Carries 20 A from a clamped wire to a fixed contact in a switch chamber. Datum: pole's centre line (x = 0), terminal screw at y = 0, chamber floor z = 0.
- Screw: M4, vertical, at x = 22.5, tightened to 1.2 N m from above. A 10.4 mm square clamp plate presses wires of up to 6 mm² on both sides of it.
- Below the floor at the screw: a closed well, 5.8 mm in diameter.
- Contact rivet: axis along y at x = 10.5, z = 5.5; shank 2.3 mm, grip 1.5 mm between y = -14 and -12.5. Its head sits on either face, depending on the pole.
- Bay: x = 17 to 28, y = -14.2 to 5.5 at its mouth, 11 mm high, narrowing to the floor by 0.5° of draft on each wall, with a slot through its wall towards the contact.
- The pole's opposite terminal mirrors this one about x = 0; keep at least 5.5 mm between them.
- 150,000 a year.

Wire and contact lie in planes at right angles, so one strip with one bend joins them. It is 1.5 mm half-hard brass, stamped in a progressive die and tinned.

The pad is 10.6 mm wide and enters the bay's mouth with 0.2 mm of play each side. Draft takes 11 x tan 0.5° = 0.1 mm of that, which leaves 0.1 mm each side at the floor. Strip alone gives an M4 screw only two turns, so a 5.5 mm collar is drawn 1.4 mm down into the well. That makes 2.9 mm of thread. Tightening pulls with about 1.2 / (0.2 x 0.004) = 1,500 N. Over a sheared thread area of 0.8 x π x 4 x 2.9 = 29 mm² that is about 50 MPa.

The leg stands 10.85 mm high and runs sideways to the rivet, ending at x = 7, so 14 mm separates the two terminals. The inside bend radius equals the thickness, and a relief 3.75 mm high keeps the bend from tearing into the leg. Above that relief is the least section, 7.1 x 1.5 = 10.6 mm², or 1.9 A/mm² at 20 A. The rivet hole is plain, so the head can go on either face.

The model, in build123d:

```python
"""Right terminal."""

from build123d import *

DRAFT = 0.5
PLAY = 0.2
CUT = Mode.SUBTRACT
BLOCK_X = 60
RIB = 2
FLOOR = 2
CHAMBER_H = 13
CELL_X = 15
STRIP = 1.5
ROOM_H, HOLD_PLAY = CHAMBER_H - FLOOR, 0.15
CONTACT_X = 10.5
RIVET_HOLE = 2.3
RIVET_EDGE = 3.5
LEG_Y, LEG_H, RELIEF_H = 12.5, ROOM_H - HOLD_PLAY, 2.5 * STRIP
BAY = BLOCK_X / 2 - CELL_X - 2 * RIB  # the bay's width at its mouth
BAY_FRONT = BAY / 2
PAD_L, PAD_END, PAD_X = BAY - 2 * PLAY, BAY_FRONT - PLAY, CELL_X + RIB + BAY / 2
TERMINAL_D = 4
TAPPED_COLLAR = 1.4


def drafted(z0, z1, size, at=((0, 0),), taper=DRAFT, mode=Mode.ADD):
    """Extrudes a circle (d), a rounded rectangle (l, w, r) or a sketch from z0 to z1, narrowing on its way."""
    with BuildPart() as prism:
        with BuildSketch(Plane.XY.offset(z0)):
            if isinstance(size, Sketch):
                add(size)
            elif isinstance(size, tuple):
                RectangleRounded(*size)
            else:
                Circle(size / 2)
        extrude(amount=z1 - z0)
        if taper:
            draft(prism.faces().filter_by(Plane.XY, reverse=True), Plane((0, 0, z0), z_dir=(0, 0, z1 - z0)), taper)
    with Locations(*at):
        add(prism.part, mode=mode)


def bore(z0, z1, size, at=((0, 0),)):
    """Cuts a hole or window with no draft."""
    drafted(z0, z1, size, at, 0, CUT)


back, near, tip = -LEG_Y - STRIP, PAD_X - PAD_L / 2, CONTACT_X - RIVET_EDGE
with BuildPart() as terminal:
    with BuildSketch(Plane.YZ.offset(near)) as angle:
        Polygon((back, 0), (PAD_END, 0), (PAD_END, STRIP), (-LEG_Y, STRIP), (-LEG_Y, LEG_H), (back, LEG_H), align=None)
        fillet(angle.vertices().sort_by_distance((back, 0))[0], 2 * STRIP)
        fillet(angle.vertices().sort_by_distance((-LEG_Y, STRIP))[0], STRIP)
    extrude(amount=PAD_L)
    with BuildSketch(Plane.XZ.offset(LEG_Y)):
        Polygon((tip, 0), (near - STRIP, 0), (near - STRIP, RELIEF_H), (near, RELIEF_H), (near, LEG_H), (tip, LEG_H), align=None)
        with Locations((CONTACT_X, ROOM_H / 2)):
            Circle(RIVET_HOLE / 2, mode=CUT)
    extrude(amount=STRIP)
    drafted(0, -TAPPED_COLLAR, TERMINAL_D + STRIP, [(PAD_X, 0)], 0)
    bore(STRIP, -TAPPED_COLLAR, TERMINAL_D, [(PAD_X, 0)])

result = terminal.part
```
